A small model plane needs some side area under its tail, in a piece that customers can replace after a bad landing. We need 5,000 a year.

Use x from the centre plane, y aft from the nose and z up from the ground line, in mm. The piece sits against the belly from y 525 to 598, where the seat rises from z 52 to 58.5. Two plastic bosses, 6.2 across at their ends, come down through it on the centre line at y 547 and 582 and end 3.1 below the seat. Each takes a 2.9 tapping screw with a washer 9 across. A propeller turns behind y 640.

Stay at least 10 above the ground line. The air presses each side with up to 550 Pa, and the tips will brush grass.

Both fins and the saddle between them are one foam moulding, so two screws change the lot. It is 4.2 thick throughout, which lets the tool part in the middle of the thickness.

The fins slope down at about 41° to tips 119 apart. Their lower edge stays about 18 above the ground line, and they end at y 600, well ahead of the propeller. Each has about 29 cm², so 550 Pa gives 1.6 N. Acting 25 mm out on a root about 70 long, that is 40 / 206 = 0.2 MPa, which is little for this foam.

A screw head would sink into foam. The holes are therefore 6.7 wide and let the bosses through, and counterbores of 9.4 take the washers. Each washer stops on the end of its boss with 3.1 of foam held behind it, so the screw can be tightened without crushing the fin.

The model, in FreeCAD:

```python
"""Lower fins."""

import math
import FreeCAD as App
import Part
from FreeCAD import Vector

FIN_ROOT, FIN_TIP, FIN_T = (21, 57), (59.5, 24), 4.2  # on the upper face
FIN_BOSS_D, FIN_WASHER = 6.2, (9, 0.8, 3.2)  # ISO 7093 M3: across, thick, bore
FIN_Y, FIN_TIP_Y, FIN_SEAT_Z, FIN_SCREWS = (525, 598), (548, 600), (52, 58.5), (547, 582)


def prism(points, way):
    """A closed polygon, extruded."""
    return Part.Face(Part.makePolygon([*points, points[0]])).extrude(way)


def both_sides(points):
    """A half outline and its mirror image about u = 0."""
    return [*points, *((-u, v) for u, v in points[::-1] if u)]


def fin_roof(drop=0.0):
    """All that lies under the lower fins' upper face, or that far below it."""
    (x0, z0), (x1, z1) = FIN_ROOT, FIN_TIP
    slope = (z0 - z1) / (x1 - x0)
    peak = z0 + slope * x0 - drop * math.hypot(1, slope)
    seat = lambda y: FIN_SEAT_Z[0] + (FIN_SEAT_Z[1] - FIN_SEAT_Z[0]) * (y - FIN_Y[0]) / (FIN_Y[1] - FIN_Y[0]) - drop
    gable = [(0, peak), (120, peak - 120 * slope), (-120, peak - 120 * slope)]
    side = [(480, seat(480)), (650, seat(650)), (650, -40), (480, -40)]
    roof = prism([Vector(x, 480, z) for x, z in gable], Vector(0, 170, 0))
    return roof.common(prism([Vector(-130, y, z) for y, z in side], Vector(260, 0, 0)))


def fin_plan():
    half = [(24, FIN_Y[0]), (32, FIN_Y[0] + 4), (FIN_TIP[0], FIN_TIP_Y[0]), (FIN_TIP[0], FIN_TIP_Y[1]), (FIN_ROOT[0], FIN_Y[1])]
    return prism([Vector(x, y, 0) for x, y in both_sides(half)], Vector(0, 0, 70))


def fin_screw_z(y):
    return FIN_SEAT_Z[0] + (FIN_SEAT_Z[1] - FIN_SEAT_Z[0]) * (y - FIN_Y[0]) / (FIN_Y[1] - FIN_Y[0]) - FIN_T + 1.1


fins = fin_roof().common(fin_plan())
fins = fins.cut(fin_roof(FIN_T))
for y in FIN_SCREWS:
    fins = fins.cut(Part.makeCylinder((FIN_BOSS_D + 0.5) / 2, 25, Vector(0, y, 40)))
    fins = fins.cut(Part.makeCylinder((FIN_WASHER[0] + 0.4) / 2, fin_screw_z(y) - 40, Vector(0, y, 40)))

result = fins.removeSplitter()
Part.show(result)
```
